A solenoid pin keeps the lock ring of a pressure vessel from turning while there is steam inside. This bracket holds the solenoid on the vessel's top plate. Measure from the vessel's axis and the plate's upper face.

The ring's rim is at 278 mm radius, and the pin must point at the axis 46 mm above the plate. The solenoid's body, 26 mm in diameter and 45 mm long, lies outward of a shoulder that belongs at 292 mm radius. From there an M14 neck, 12 mm long, points inward and takes a nut 7 mm thick. The nut must clear the ring. A service hole in the plate begins at 327 mm radius and must stay open.

If someone forces the locked knob with 50 N at 362 mm radius, the ring pushes the pin sideways with 50 × 362 / 274 = 66 N. The place is warm and damp. Yearly need: 600.

The bracket has to hold the pin level with the ring and stand firm when the ring pushes sideways. It is an angle of 4 mm stainless 304, laser-cut, bent once with a 5 mm inside radius, tumbled, welded to the plate and pickled.

The upright is 28 mm wide and 60 mm high, with a 14.2 mm hole at 46 mm. It stands square to the pin, so the sideways push bends it across its 28 mm width: 66 × 46 / (4 × 28² / 6) = about 6 MPa.

With the solenoid's shoulder on the outer face at 292 mm, sheet and nut end at 281 mm, 3 mm short of the ring.

The foot points outward, under the solenoid's body, where there is 33 mm of height.  It ends at 314 mm radius, 13 mm before the service hole.

CAD program (FreeCAD, mm):

```python
"""Solenoid bracket.

The origin lies on the plate's upper face, 292 mm from the vessel's axis; x points outward, z up.
PLATE_Z and RING_Z are heights above the floor.
"""

import math

import FreeCAD as App
import Part
from FreeCAD import Vector

PLATE_Z = 787
GUIDE_T = 4
RING_Z = 831
RING_T = 4

POST_H = RING_Z - PLATE_Z
width = 28
t = GUIDE_T
hole = 14.2

high = POST_H + RING_T / 2
top = high + width / 2
length = 22
y = -width / 2

# The section of bent sheet
r_in = 1.25 * t
r_out = r_in + t
bend = Vector(r_in, y, r_out)
diagonal = Vector(-math.sqrt(0.5), 0, -math.sqrt(0.5))

p1 = Vector(-t, y, top)
p2 = Vector(-t, y, r_out)
p3 = Vector(r_in, y, 0)
p4 = Vector(length, y, 0)
p5 = Vector(length, y, t)
p6 = Vector(r_in, y, t)
p7 = Vector(0, y, r_out)
p8 = Vector(0, y, top)

section = Part.Wire([
    Part.LineSegment(p1, p2).toShape(),
    Part.Arc(p2, bend + diagonal * r_out, p3).toShape(),
    Part.LineSegment(p3, p4).toShape(),
    Part.LineSegment(p4, p5).toShape(),
    Part.LineSegment(p5, p6).toShape(),
    Part.Arc(p6, bend + diagonal * r_in, p7).toShape(),
    Part.LineSegment(p7, p8).toShape(),
    Part.LineSegment(p8, p1).toShape(),
])
tab = Part.Face(section).extrude(Vector(0, width, 0))
tab = tab.cut(Part.makeCylinder(hole / 2, 3 * t, Vector(-2 * t, 0, high), Vector(1, 0, 0)))

result = tab
Part.show(result)
```
